- Turns with a bearing's inner ring and throws off mud before it reaches the rubber seal.
- Datum: the ball plane.
- Inner ring: a plain land of 62.5 mm h6, with no shoulder or groove; its nearer end is 19 mm out.
- Outer ring, standing still: an 80.5 mm bore that ends 12 mm out.
- Seal: its outer face is 10 mm out and must not be touched.
- Spent grease has to escape past the part.
- Up to 300 rpm, outdoors.
- 4,000 a year.

A shallow cup pressed from 0.6 mm DC01 does the job in one piece. Its inner collar grips the land, and its outer rim turns inside the outer ring's bore.

The rim is 79.5 mm across, which leaves a 0.5 mm gap that dirt has to cross and grease can leave by. Collar and rim are 3.2 mm high. Pressed on until its face is 14 mm out, the cup reaches back to 10.8 mm. It then overlaps the outer ring by 1.2 mm and clears the seal by 0.8 mm.

Only friction holds it, so the bore matters most. At 62.4 mm, +0.04/-0.05, it is between 0.04 and 0.15 mm tight on the land. A second press stroke sizes the collar to hold that band.

The outer shoulders have a 1.2 mm radius, so the soft strip draws evenly. Blackening gives light rust protection.

CAD program (CadQuery, mm):

```python
"""Slinger. A cup: its collar grips the inner ring, and its rim runs inside the outer ring as a labyrinth.

z = 0 is its outer face, 14 mm out from the ball plane; +z points away from the balls.
"""

import cadquery as cq

LAND_D = 62.5
SLINGER_D = 79.5
SLINGER_T = 0.6
SLINGER_H = 3.2
SLINGER_R = 0.6
SLINGER_BORE = LAND_D - 0.1


def slinger_form(inset, depth):
    """A ring with rounded shoulders under z = 0: the slinger's outside at inset 0, its inside at SLINGER_T."""
    return (
        cq.Workplane("XY", origin=(0, 0, -inset))
        .circle(SLINGER_D / 2 - inset)
        .circle(SLINGER_BORE / 2 + inset)
        .extrude(-depth)
        .faces(">Z")
        .edges()
        .fillet(SLINGER_R + SLINGER_T - inset)
    )


result = slinger_form(0, SLINGER_H).cut(slinger_form(SLINGER_T, SLINGER_H))
```
